The wheel chains of our combat robot stretch, and the axles can't move. A post, bolted in a slot, is pushed against each chain's straight run; you design the piece on the post that the chain rubs on.

The post offers a 14.1 mm spigot, 40 mm long from its 22 mm shoulder to a circlip. The piece must stay put on it without turning. Measured from the shoulder, a rear wheel's chain runs at 8.1 mm and a front wheel's at 31.9 mm. Only one of them runs past any given post. We want one part for both.

The chain is 08B: rollers 8.51 mm, 7.75 mm between inner plates, plates 11.81 mm high. It moves at up to 2.2 m/s, lightly oiled and dusty. Four a year.

The two chain positions add up to 40 mm, the spigot's length. So one piece with a single rib 8.1 mm from one end serves both: fitted one way for a rear chain, turned end for end for a front one.

The rib is 7 mm wide and goes between the inner plates, so the rollers roll on it and the plates touch nothing. It is 30 mm across on a 22 mm body, 4 mm high. The plates reach 1.65 mm past the rollers, which leaves 2.35 mm under them.

HDPE slides well against steel, shrugs off dust and is quiet. It is turned from rod in two chuckings, quick enough for four. The 14 mm bore is 0.1 mm under the spigot, a press fit that stops it from turning while it is new. Polyethylene creeps and will loosen in time, and then the circlip still holds it on, but wouldn't stop it from turning. A 3 x 20 mm spring pin does. Its 3 mm cross hole is at mid-length, 20 mm from either end, and is drilled through slipper and spigot together after pressing; the post's designer is asked to add it to the spigot, 20 mm from the shoulder. The pin's ends stay 1 mm below the 22 mm body, and the piece still fits either way round.

The model, in build123d:

```python
"""Slipper."""

from functools import cache
from build123d import *

CHAIN_08B = dict(pitch=12.7, roller=8.51, inner=7.75, link=11.3, pin=4.45, width=17, joint=3.9, high=11.81, waist=9.4, plate=1.55, tooth=7.2)  # ISO 606
EDGE = 0.5  # lead-in chamfer of turned pieces
RAIL_X = 164
RAIL_T = 3
PLATE_X = 234
LAY_WHEEL_L = 20.5
LAY_SPACER_L = 13
DOUBLE_L = 31
STACK_L = LAY_WHEEL_L + DOUBLE_L + 2 * LAY_SPACER_L  # the sprockets and spacers on the shaft that drives the wheel chains
STACK_X = (RAIL_X + PLATE_X + RAIL_T - STACK_L) / 2
DOUBLE_X = STACK_X + LAY_WHEEL_L + LAY_SPACER_L
REAR_CHAIN_X = DOUBLE_X + CHAIN_08B["tooth"] / 2
SLIPPER_D = 22
SLIPPER_L = 40
RIB_D, RIB_W = 30, 7  # the chain's rollers roll on the rib, and its plates touch nothing
POST_SPIGOT = 14
PIN_HOLE = 3  # drilled through slipper and spigot together, for a 3 x 20 spring pin
POST_L = DOUBLE_X + (DOUBLE_L - SLIPPER_L) / 2 - RAIL_X - RAIL_T
LOW = (Align.CENTER, Align.CENTER, Align.MIN)


def end_rims(part):
    """The round edges of a turned piece's two ends."""
    ends = part.edges().filter_by(GeomType.CIRCLE).group_by(Axis.Z)
    return ends[0] + ends[-1]


def sleeve(outside, bore, length):
    with BuildPart() as part:
        Cylinder(outside / 2, length, align=LOW)
        Cylinder(bore / 2, length, align=LOW, mode=Mode.SUBTRACT)
        chamfer(end_rims(part), EDGE)
    return part.part


RIB_Z = REAR_CHAIN_X - RAIL_X - RAIL_T - POST_L


@cache
def make_slipper():
    with BuildPart() as slipper:
        add(sleeve(SLIPPER_D, POST_SPIGOT, SLIPPER_L))
        with Locations((0, 0, RIB_Z - RIB_W / 2)):
            add(sleeve(RIB_D, POST_SPIGOT + 4 * EDGE, RIB_W))
        with Locations((0, 0, SLIPPER_L / 2)):  # at mid-length, so that the slipper fits either way round
            Cylinder(PIN_HOLE / 2, 2 * SLIPPER_D, rotation=(90, 0, 0), mode=Mode.SUBTRACT)
    return slipper.part


result = make_slipper()
```
